Between a robot's tool unit and its last joint sits this part. It lets the finished tool unit be fastened to the joint from the side. z = 0 is the tool unit's rear face.

- Tool unit: 74 mm across, with a 52 mm opening in its rear face. Ten M3 threads, 7.5 mm deep, on a 61 mm circle, the first at 18°.
- Joint's flange: 68.93 mm across and 6 mm thick, its face at z = 6. Ten M3 screws on a 61 mm circle, the first at 0°, stand in this part before the flange passes over their heads and is twisted. Each reaches 5.5 mm below the flange and is drawn to 2.2 kN.
- An M2.5 screw enters the flange's edge radially at z = 8.5, at −10°, to lock the twist.
- A rubber band needs a rim to press on at z = 11.
- Peak torque 36 N·m. Wires pass through the middle.
- 1,500 a year.

Two screw patterns share one circle, so the ring is fixed to the tool unit first and the joint's screws stand between those fixings. It is turned from aluminium 6061-T6 tube, 74 mm outside, then drilled, tapped and anodised.

The floor is 6 mm thick, which puts the flange's face where it belongs. Ten countersunk M3 screws hold it down with their heads flush, since the flange seats there. Halfway between them are the ten M3 threads, right through the floor. At 2.2 kN each, friction holds 10 × 2,200 × 0.15 × 0.0305 = 100 N·m against the 36 asked.

A rim 5 mm high, bored to 69 mm, centres the flange and ends at z = 11 for the band. It has a 2.9 mm radial hole for the locking screw, with a small flat under its head.

On the other side a spigot of 51.93 mm, 1.5 mm long, centres the ring in the tool unit. The 48 mm bore leaves room for the wires.

The model, in CadQuery:

```python
"""Tool ring."""

import math
import cadquery as cq

TOOL_LENGTH = 94  # J5 to the tool face
NECK = 73  # port's diameter
FRONT = 46.5  # port's axis to the housing's front rim
GAP = 9.5  # seam between two housings
RECESS = 5  # depth of the port's centring recess
SCREW = 3  # thread of coupling, reducer and carrier screws
COUPLING_PCD = 61
COUPLING_N = 10
WIDE_SLIP = 0.07
LEAD = 0.5  # lead-in chamfer
LOCK_FLAT = 0.25
CLEARANCE = {2.5: 2.9, 3: 3.4}
HEAD = {2.5: 4.5}  # socket cap screws

SPIGOT_D = NECK - 4
LOCK_ANGLE = -100 / COUPLING_N
LOCK = 2.5
TOOL_D = 74
TOOL_BODY = 27
TOOL_ROOM = 52
TOOL_RING = TOOL_LENGTH - FRONT - GAP - TOOL_BODY
TOOL_RING_BORE = 48
TOOL_RING_SPIGOT = 1.5
EDGE = 0.3


def radial(radius, angle, z):
    """Plane on a round face, its normal pointing outward."""
    x, y = math.cos(math.radians(angle)), math.sin(math.radians(angle))
    return cq.Plane(origin=(radius * x, radius * y, z), xDir=(0, 0, 1), normal=(x, y, 0))


TOOL_RING_SEAT = TOOL_RING - RECESS
bore_r, room_r, outer_r, spigot_r = TOOL_RING_BORE / 2, (TOOL_ROOM - WIDE_SLIP) / 2, TOOL_D / 2, SPIGOT_D / 2
TOOL_RING_PROFILE = [
    (bore_r, -TOOL_RING_SPIGOT),
    (room_r - EDGE, -TOOL_RING_SPIGOT),
    (room_r, -TOOL_RING_SPIGOT + EDGE),
    (room_r, 0),
    (outer_r - EDGE, 0),
    (outer_r, EDGE),
    (outer_r, TOOL_RING - EDGE),
    (outer_r - EDGE, TOOL_RING),
    (spigot_r + LEAD, TOOL_RING),
    (spigot_r, TOOL_RING - LEAD),
    (spigot_r, TOOL_RING_SEAT),
    (bore_r + LEAD, TOOL_RING_SEAT),
    (bore_r, TOOL_RING_SEAT - LEAD),
]

collar = cq.Workplane("XZ").polyline(TOOL_RING_PROFILE).close().revolve(360, (0, 0, 0), (0, 1, 0))

# screw circle of the coupling
seat = cq.Plane(origin=(0, 0, TOOL_RING_SEAT), xDir=(1, 0, 0), normal=(0, 0, 1))
collar = collar.cut(
    cq.Workplane(seat)
    .polarArray(COUPLING_PCD / 2, 0, 360, COUPLING_N)
    .circle(SCREW / 2)
    .extrude(-TOOL_RING_SEAT - TOOL_RING_SPIGOT)
)

# The flat on the port's rim that the lock screw's head bears on, and the screw's hole
flat = radial(outer_r - LOCK_FLAT, LOCK_ANGLE, TOOL_RING_SEAT + RECESS / 2)
collar = collar.cut(cq.Workplane(flat).circle((HEAD[LOCK] + 1) / 2).extrude(1))
collar = collar.cut(cq.Workplane(flat).circle(CLEARANCE[LOCK] / 2).extrude(-4))

# Seats for ISO 10642 heads
collar = (
    collar.copyWorkplane(cq.Workplane(seat))
    .polarArray(COUPLING_PCD / 2, 180 / COUPLING_N, 360, COUPLING_N)
    .cskHole(CLEARANCE[3], 2 * 1.12 * 3, 90)
)

result = collar
```
